A telescopic lever under an exercise bench is set by a spring-loaded pin, drawn out with a knob.

Positions are from the inner tube's axis; plus is towards the knob.
- The outer tube's far wall lies from −19.6 to −23.8 mm and has 11 mm holes. When drawn, the pin must be inside the inner tube's face at −19.05 mm.
- A sleeve guides it: 10.3 mm bore up to a floor at −15.05 mm, then 14.5 mm bore.
- A screwed-in gland with an 8.2 mm bore closes the sleeve, from +11.05 to +29.55 mm.
- The spring sits between pin and gland: 11.6 mm outside, 9.6 mm inside, 22 mm long when fitted.
- The knob has an M8 thread, 15 mm deep.
- The pin takes up to 1.5 kN in shear between the tubes, and is used many times a day.
- Someone must be able to hold it still while the knob is screwed on.

20,000 are needed a year.

The job is a stepped rod with its largest diameter near one end, which suits cold heading from wire with a rolled thread. Boron steel 23MnB4, hardened to about 34 HRC and zinc plated, resists wear at the nose.

From the far end:
- A 10 mm nose reaches −25 mm, right through the wall. Shear is 1500 / 78.5 = 19 MPa. A 0.8 mm chamfer helps it find the next hole.
- A 14.2 mm collar rests on the sleeve's floor and carries the spring.
- A 9 mm length centres the spring. It ends at +4.05 mm, so its shoulder meets the gland after 7 mm of travel. The nose is then at −18 mm, 1 mm inside the tube.
- An 8 mm stem runs through the gland and ends in 14 mm of M8 thread. The thread starts at +30.05 mm, so the knob clears the gland by 0.5 mm.

A 4 mm hexagon socket in the nose takes a key while the knob goes on.

The model, in CadQuery:

```python
"""Lock pin."""

import math

import cadquery as cq

INCH = 25.4
EXTENSION_TUBE = (1.5 * INCH, 1.5 * INCH, 4.8, 6)
LOCK_TRAVEL = 7
GLAND_IN = 8
GLAND_NECK = 5.5
GLAND_HEX = 5
LOCK_FLOOR = 4
LOCK_THREAD = 14
PIN_D = 10
PIN_STEM = 8
PIN_CHAMFER = 0.8
PIN_KEY, PIN_SOCKET = 4, 2.5  # hexagon socket in the nose: across flats, depth
SPRING_FITTED = 22

LOCK_SPRING = EXTENSION_TUBE[0] / 2 - GLAND_IN - SPRING_FITTED
LOCK_KNOB = EXTENSION_TUBE[0] / 2 + GLAND_NECK + GLAND_HEX + 0.5
LOCK_PIN = [(PIN_D, -25), (14.2, LOCK_FLOOR - EXTENSION_TUBE[0] / 2), (9, LOCK_SPRING), (PIN_STEM, LOCK_SPRING + SPRING_FITTED - LOCK_TRAVEL), (0, LOCK_KNOB + LOCK_THREAD)]

steps = LOCK_PIN

corners = [c for (d, z), (_, end) in zip(steps, steps[1:]) for c in ((d / 2, z), (d / 2, end))]
(r, z), tail = corners[0], steps[-1][1]

socket = (
    cq.Workplane("XY", origin=(0, 0, z))
    .polygon(6, PIN_KEY / math.cos(math.pi / 6))
    .extrude(PIN_SOCKET)
)

result = (
    cq.Workplane("XZ")
    .polyline([(0, z), (r - PIN_CHAMFER, z), (r, z + PIN_CHAMFER), *corners[1:], (0, tail)])
    .close()
    .revolve(360, (0, 0, 0), (0, 1, 0))
    .cut(socket)
)
```
